- Lower housing of a drilling head with five spindles, closed by a 20 mm lid that carries the motor and the upper bearings.
- Datum: the motor's axis at the joint with the lid; z up.
- Spindles: x = -64, -32, 0, 32, 64, y = -44. Gears 34 mm over their teeth, and one of 58 on the motor's axis, between z = -30 and -14.
- Lower bearings: 17 x 30 x 7, upper face at z = -55, each on a 1.5 mm spring washer. Below each, a 17 x 30 x 7 shaft seal.
- Feed bracket: four M8 bolts through the lid at x = 122 and 158, y = ±40, up to 4 kN each.
- A brush guard goes under the case: M4 at x = ±97, y = -74 and -14.
- Filled with semi-fluid grease, topped up from the front; dusty.
- 20 a year.

The gears need five bores in exact relation and a tight room for grease. At 20 a year I mill the case from 6061 plate: 290 x 200 x 75.

The gear room is 184 x 112 and 55 deep, with 16 mm corners so that a stout cutter reaches the floor. Room, bearing seats and dowel holes are cut from above in one set-up, which keeps the spindles true to the lid. The seats are 30 mm at 32 pitch, so only 2 mm stands between them; no larger bearing would fit. Each is 8.5 deep, for bearing and spring washer. The seals' seats come from below, and a 4.5 mm shelf separates the two.

The case runs on to x = 185 as solid metal for the M8 threads, 24 deep. Two 6 mm dowels and four M6 screws round the gear room hold the lid. A drilled way from the front wall takes the grease nipple.

CAD program (CadQuery, mm):

```python
"""Gear case."""

import cadquery as cq

KNEE_BOLTS = [(u, v) for u in (122, 158) for v in (-40, 40)]
CASE_U = (-105, 185)
CASE_W = 200
CASE_H = 75
GEAR_ROOM, GEAR_ROOM_R, GEAR_ROOM_V = (184, 112, 55), 16, -13
CASE_SCREWS, CASE_DOWELS = [(u, v) for u in (-90, 90) for v in (-85, 85)], [(-68, 85), (68, -85)]
BORING_PITCH = 32
BORING_TEETH = 32
DRIVE_TEETH = 56
BORING_ROW = [(BORING_PITCH * (k - 2), -(BORING_TEETH + DRIVE_TEETH) / 2) for k in range(5)]
DRILL_GUARD_SCREWS = (194, 60)
NIPPLE_AT = (-70, -25)  # the gears run in semi-fluid grease

QUILL_BEARING = (17, 30, 7)
QUILL_SEAL = (17, 30, 7)
WAVE = (24.7, 29.6, 0.4, 1.5)
ROW_AT = BORING_ROW[2]

w, d, h = GEAR_ROOM

top = cq.Workplane("XY")
floor = cq.Workplane("XY", origin=(0, 0, -h))
bottom = cq.Workplane("XY", origin=(0, 0, -CASE_H))
front = cq.Workplane("XZ", origin=(0, -CASE_W / 2, 0))

gear_room = (
    cq.Workplane("XY")
    .center(0, GEAR_ROOM_V)
    .rect(w, d)
    .extrude(-h)
    .edges("|Z")
    .fillet(GEAR_ROOM_R)
)

case = (
    cq.Workplane("XY")
    .center(sum(CASE_U) / 2, 0)
    .rect(CASE_U[1] - CASE_U[0], CASE_W)
    .extrude(-CASE_H)
    .edges("|Z")
    .fillet(10)
    .cut(gear_room)
)

# H7: the outer ring floats on its wave washer
case = (
    case.copyWorkplane(floor)
    .pushPoints(BORING_ROW)
    .hole(QUILL_BEARING[1], QUILL_BEARING[2] + WAVE[3])
)
case = (
    case.copyWorkplane(bottom)
    .pushPoints(BORING_ROW)
    .circle(QUILL_SEAL[1] / 2)
    .cutBlind(QUILL_SEAL[2])
)

# Chamfers the mouths of the bores.
case = (
    case.edges("%CIRCLE")
    .filter(lambda e: abs(e.radius() - QUILL_BEARING[1] / 2) < 0.01)
    .filter(lambda e: min(abs(e.Center().z + h), abs(e.Center().z + CASE_H)) < 0.01)
    .chamfer(0.5)
)

case = case.copyWorkplane(top).pushPoints(BORING_ROW).hole(24)
case = (
    case.copyWorkplane(bottom)
    .center(*ROW_AT)
    .rarray(*DRILL_GUARD_SCREWS, 2, 2)
    .circle(4 / 2)
    .cutBlind(12)
)
case = (
    case.copyWorkplane(front)
    .pushPoints([NIPPLE_AT])
    .hole(6, 10)
    .pushPoints([NIPPLE_AT])
    .hole(5, (CASE_W - d) / 2)
)
case = (
    case.copyWorkplane(top)
    .pushPoints(CASE_SCREWS)
    .hole(6, 20)
    .pushPoints(CASE_DOWELS)
    .hole(6, 12)
    .pushPoints(KNEE_BOLTS)
    .hole(8, 24)
)

result = case
```
